- Sits on top of a small robot's gearbox and drives two side brushes: one by belt, the other through a neighbouring gear.
- Heights from the gearbox roof, radii from the shaft axis.
- Shaft: 2.0 diameter, knurled, ends at 5.6. It turns at 200 rpm.
- Neighbouring gear: PA6, 24 teeth, module 0.5, tip radius 6.5, teeth from 0.2 to 3.1, axis 12.0 away. It must turn at equal speed the other way.
- Belt: round rubber, 1.2 thick, centred at height 4.7, to a pulley of 7.5 pitch radius that should turn at 120 rpm.
- Load: each belt slips at about 7 mN m on its brush.
- Some dust, light grease.
- Needed: 200,000 a year.

Equal speed at 12.0 spacing means 24 teeth of module 0.5 here too. The belt's pitch radius follows from the speeds: 7.5 × 120/200 = 4.5.

Gear and belt groove are one moulding, because a separate pulley would need its own press on a very short shaft. The groove sits above the teeth. Its flanges have a radius of 5.2: the neighbour's tips come to 12 − 6.5 = 5.5, so 0.3 stays free. Two slides form the groove.

Acetal runs well against the nylon neighbour. At slip the two brushes ask 2 × 7 × 0.6 = 8.4 mN m of the shaft, which the press on the knurls carries. The bore is 1.92 and ends on a floor at the shaft's end, so the gear stops at the right height, 0.2 above the roof. A 1.2 vent lets air out during pressing. A ring-shaped recess underneath thins the toothed part to walls of about 1.3.

CAD program (CadQuery, mm):

```python
"""Take-off gear. Heights here are from the floor that the robot stands on; the gearbox roof, the brief's zero, is at 34.0."""

from math import acos, cos, degrees, pi, radians, sin, tan
import cadquery as cq

DRAFT = 1.0
PLAY = 0.2
SHAFT_D = 2.0
GRIP, END_WALL, VENT_D = 0.08, 0.9, 1.2  # press on the knurls; the vented floor that a shaft's end stops on
BELT_D = 1.2
BELT_Z = 38.7
TAKEOFF_PITCH_R = 4.5
CASE_TOP = 34.0
MODULE, BACKLASH = 0.5, 0.08
TAKEOFF_TEETH = 24
TAKEOFF_Z0, TAKEOFF_Z1 = CASE_TOP + PLAY, 40.5
SHAFT_Z1 = TAKEOFF_Z1 - END_WALL


def polar(r, angle):
    return r * cos(radians(angle)), r * sin(radians(angle))


def spin(profile):
    """Revolves a closed (radius, height) outline about the Z axis."""
    return profile.revolve(360, (0, 0, 0), (0, 1, 0))


def stopped_bore(z0, z1, lead=0.25):
    """A press bore for a shaft's end, which enters at z0 and stops on a vented floor at z1."""
    r = (SHAFT_D - GRIP) / 2
    return spin(
        cq.Workplane("XZ")
        .polyline([
            (0, z0), (r + lead, z0), (r, z0 + lead), (r, z1),
            (VENT_D / 2, z1), (VENT_D / 2, z1 + END_WALL), (0, z1 + END_WALL),
        ])
        .close()
    )


def gear(teeth, z0, z1, module=MODULE):
    """Involute teeth, 20 degrees, with a tooth on +x."""
    r = module * teeth / 2
    base, tip, root = r * cos(radians(20)), r + module, r - 1.25 * module
    thick = module * pi / 2 - BACKLASH

    def involute(radius):
        return degrees(tan(acos(base / radius)) - acos(base / radius))

    def half(radius):
        return degrees(thick / (2 * r)) + involute(r) - involute(max(radius, base))

    profile = cq.Workplane("XY", origin=(0, 0, z0))
    for k in range(teeth):
        a = 360 * k / teeth
        start = polar(root, a - half(root))
        profile = profile.lineTo(*start) if k else profile.moveTo(*start)
        profile = (
            profile
            .lineTo(*polar(base, a - half(base)))
            .threePointArc(polar(r, a - half(r)), polar(tip, a - half(tip)))
            .lineTo(*polar(tip, a + half(tip)))
            .threePointArc(polar(r, a + half(r)), polar(base, a + half(base)))
            .lineTo(*polar(root, a + half(root)))
        )
    return profile.close().extrude(z1 - z0)


def belt_gear():
    """A spur gear under a belt groove, whose flanges stay 0.3 outside the other gear's tip circle."""
    teeth_z, flange = BELT_Z - 1.6, MODULE * (TAKEOFF_TEETH / 2 - 1) - 0.3
    h = BELT_D / 2 + 0.03
    pulley = spin(
        cq.Workplane("XZ")
        .moveTo(0, teeth_z)
        .lineTo(flange, teeth_z)
        .lineTo(flange, BELT_Z - h - 0.25)
        .lineTo(TAKEOFF_PITCH_R, BELT_Z - h)
        .threePointArc((TAKEOFF_PITCH_R - BELT_D / 2, BELT_Z), (TAKEOFF_PITCH_R, BELT_Z + h))
        .lineTo(flange, BELT_Z + h + 0.25)
        .lineTo(flange, TAKEOFF_Z1)
        .lineTo(0, TAKEOFF_Z1)
        .close()
    )
    return gear(TAKEOFF_TEETH, TAKEOFF_Z0, teeth_z).union(pulley)


def ring_recess(outer_d, inner_d, z0, depth):
    """A ring-shaped recess from below; it narrows by the draft on the way."""
    slope = depth * tan(radians(DRAFT))
    return spin(
        cq.Workplane("XZ")
        .polyline([
            (inner_d / 2, z0), (outer_d / 2, z0),
            (outer_d / 2 - slope, z0 + depth), (inner_d / 2 + slope, z0 + depth),
        ])
        .close()
    )


def make_takeoff_gear():
    return (
        belt_gear()
        .cut(ring_recess(8.2, 4.4, TAKEOFF_Z0, 1.7))
        .cut(stopped_bore(TAKEOFF_Z0, SHAFT_Z1))
    )


result = make_takeoff_gear()
```
